- Clamps a tubular neck to the side of a laser head, so that the head hangs from it.
- Datum: the head's side face, on the neck's axis.
- Neck: a collar 58 across and 5 thick lies against that face. The barrel beyond it is 54 across, and nothing further along is larger.
- Four M4 screws at 46 x 46 go through the head's wall into a block behind it.
- The head's front face is 32 from the axis.
- Load: the head's 6 kg. At worst a jammed nozzle pushes up with 424 N, 51 inside the face, which makes 21.6 N m.
- The neck's own spigot and dowel locate it; this part only clamps.
- Workshop air with metal dust. 120 a year.

The clamp has to press on the collar and not on the head. Its recess is 58.4 across and 4.8 deep for a collar of 5, so 0.2 stays open at the face and all the screw force goes into the joint.

Nothing on the barrel is wider than 54, so a closed ring slides on from the far end; a split one would be weaker. The 54.4 bore leaves a lip 6 thick that bears on the collar's outer 1.8 mm.

As the head tips about the collar's upper edge, the lower pair of screws takes about 210 N each from the 21.6 N m, which is little for M4.

The outline is 64 x 76. The 64 brings it flush with the head's front. It is milled from 6061 block on both sides and anodised black; the 4.5 holes come in the same set-ups.

The model, in FreeCAD:

```python
"""Neck flange. Clamps the neck's collar to the head."""

import FreeCAD as App
import Part
from FreeCAD import Vector

LEFT = Vector(-1, 0, 0)
BOTH = (-1, 1)
CLEARANCE = {3: 3.4, 4: 4.5, 5: 5.5, 6: 6.6, 8: 9}  # ISO 273
CLAMP_GAP = 0.2  # under a cap or flange, so that it bears on what it clamps
NECK_D, NECK_FLANGE, NECK_FLANGE_T, NECK_SCREWS = 54, (64, 76), 11, 46
COLLAR_D, COLLAR_T = 58, 5


def grid(a, b):
    """The four corners of a hole pattern a by b."""
    return [(i * a / 2, k * b / 2) for i in BOTH for k in BOTH]


def drill(shape, points, way, d, depth):
    """Holes into the face that looks along way. A hole at a thread's own diameter is tapped through."""
    for p in points:
        shape = shape.cut(Part.makeCylinder(d / 2, depth, Vector(*p), way * -1))
    return shape


def rounded(x, y, z, r):
    """A box between two values each of x, y and z, with its edges along x rounded."""
    box = Part.makeBox(x[1] - x[0], y[1] - y[0], z[1] - z[0], Vector(x[0], y[0], z[0]))
    edges = [e for e in box.Edges if e.BoundBox.YLength < 0.01 and e.BoundBox.ZLength < 0.01]
    return box.makeFillet(r, edges)


def span(size, middle=0):
    return middle - size / 2, middle + size / 2


part = rounded((CLAMP_GAP, NECK_FLANGE_T), span(NECK_FLANGE[0]), span(NECK_FLANGE[1]), 2)
part = drill(part, [(0, 0, 0)], LEFT, COLLAR_D + 0.4, COLLAR_T)
part = drill(part, [(0, 0, 0)], LEFT, NECK_D + 0.4, NECK_FLANGE_T)
part = drill(part, [(0, y, z) for y, z in grid(NECK_SCREWS, NECK_SCREWS)], LEFT, CLEARANCE[4], NECK_FLANGE_T)

result = part.removeSplitter()
Part.show(result)
```
